An erhu sounds through a membrane over the front of its wooden box. The bridge stands on the membrane and passes the strings' motion to it.

Requirements:
- Covers a hexagonal front, 87 mm across flats, with an opening of 76 mm across flats and a 1.5 mm radius round the outer edge. The sides behind are flat and parallel to the axis for 18 mm.
- Carries the bridge, a 14 mm round foot in the middle, pressing with up to 26 N for months. It should sink by no more than about 2 mm.
- The base presses on the lower side flat with up to 360 N, over 34 × 10 mm, starting 6 mm behind the front.
- Must stay taut through dry and humid seasons.
- 3,000 a year.

Leather, 0.5 mm thick, is light enough to move with the strings and can be stretched wet. The box itself is the form. A soaked disc is drawn over it with 1,700 N, glued, dried under load and trimmed afterwards, so the tension is never let go.

Spread over a 301 mm rim, the pull is 5.6 N/mm, or 11 MPa in the leather. The bridge then sinks by 26/(2π × 5.6) × ln(40/7), about 1.3 mm.

The skirt uses the full 18 mm of flat side. Less the rounded edge, 16.5 mm of glue carries 0.34 MPa in shear. The skin follows the rim's radius, so there is no sharp fold where it would tear. The base's load comes to 1.1 MPa, pressed flat against solid wood.

The model, in CadQuery:

```python
"""Skin. Pulled wet over the box itself, glued and dried under that load, and only then trimmed to its skirt."""

import math

import cadquery as cq

FRONT_R, RIM_ROUND = 43.5, 1.5
SKIN, SKIRT = 0.5, 18


def drum(grown=0):
    """The front of the box, over which the skin is stretched; z runs toward the rear."""
    return (
        cq.Workplane("XY")
        .workplane(offset=-grown)
        .polygon(6, 2 * (FRONT_R + grown) / math.cos(math.pi / 6))
        .extrude(SKIRT + grown)
        .faces("<Z")
        .edges()
        .fillet(RIM_ROUND + grown)
    )


skin = drum(SKIN).cut(drum())

result = skin
```
